- Clamps a bevel gear against a shoulder on a reducer's input shaft, so that the gear's spline can't rattle. Datum: that shoulder, z = 0.
- The gear's length is 11.5 to 12.3 mm; its hub is 25 mm across.
- The shaft's spline is 14.8 mm across and ends at z = 12.3, so it can stand out of a short gear.
- Shaft thread: M10 x 0.75, full from z = 13.8 to 23.8.
- A bought lock nut, 18 mm across, goes on top. Its friction ring ends 5.5 mm above its seat and needs full thread beyond it.
- The fitter must be able to hold the part with a spanner while the nut is tightened.
- It turns at 3,540 rpm in the wrist's grease.
- 3,000 a year.

This is a thin nut that has to reach past the end of a spline. A recess of 15.2 mm, 1 mm deep, passes over the spline, which stands out 0.8 mm from the shortest gear. The rim around the recess presses on the gear's end face.

At 4.5 mm thick it leaves enough thread for the lock nut. On a 12 mm gear its top lies at z = 16.5 and the nut's friction ring ends at z = 22, with 1.8 mm of full thread beyond. The collar itself engages 2.7 mm of the shaft's thread, between z = 13.8 and 16.5, and the lock nut jams against it.

The outside is 19.5 mm, with two flats 17 mm apart for a spanner.

C45 is turned and tapped from bar, the flats are milled, and the part is blackened; in grease it needs no more protection than that.

The part in FreeCAD (millimetres):

```python
"""Collar. Here z = 0 is its underside, on the gear's end face: with a 12 mm gear that is z = 12 from the shaft's shoulder."""

import FreeCAD as App
import Part
from FreeCAD import Vector

EDGE = 0.5                  # usual chamfer
SMALL_EDGE = 0.3
ROOT = 0.5                  # radius in a turned corner
THREAD_D = 10
COLLAR_D, COLLAR_FLATS, COLLAR_T = 19.5, 17, 4.5
COLLAR_RECESS_D, COLLAR_RECESS_L = 15.2, 1      # passes over the spline's end


def rim(shape, z):
    """The circular edges of a round piece at height z."""
    return [e for e in shape.Edges if abs(e.CenterOfMass.z - z) < 0.01]


collar = Part.makeCylinder(COLLAR_D / 2, COLLAR_T)
collar = collar.makeChamfer(SMALL_EDGE, rim(collar, 0))
collar = collar.makeChamfer(EDGE, rim(collar, COLLAR_T))

recess = Part.makeCylinder(COLLAR_RECESS_D / 2, COLLAR_RECESS_L)
recess = recess.makeFillet(ROOT, rim(recess, COLLAR_RECESS_L))
bore = Part.makeCylinder(THREAD_D / 2, COLLAR_T)       # the bore is tapped M10 x 0.75
collar = collar.cut(recess).cut(bore)

flats = Part.makeBox(COLLAR_FLATS, COLLAR_D + 1, COLLAR_T,
                     Vector(-COLLAR_FLATS / 2, -(COLLAR_D + 1) / 2, 0))
collar = collar.common(flats)

result = collar
Part.show(result)
```
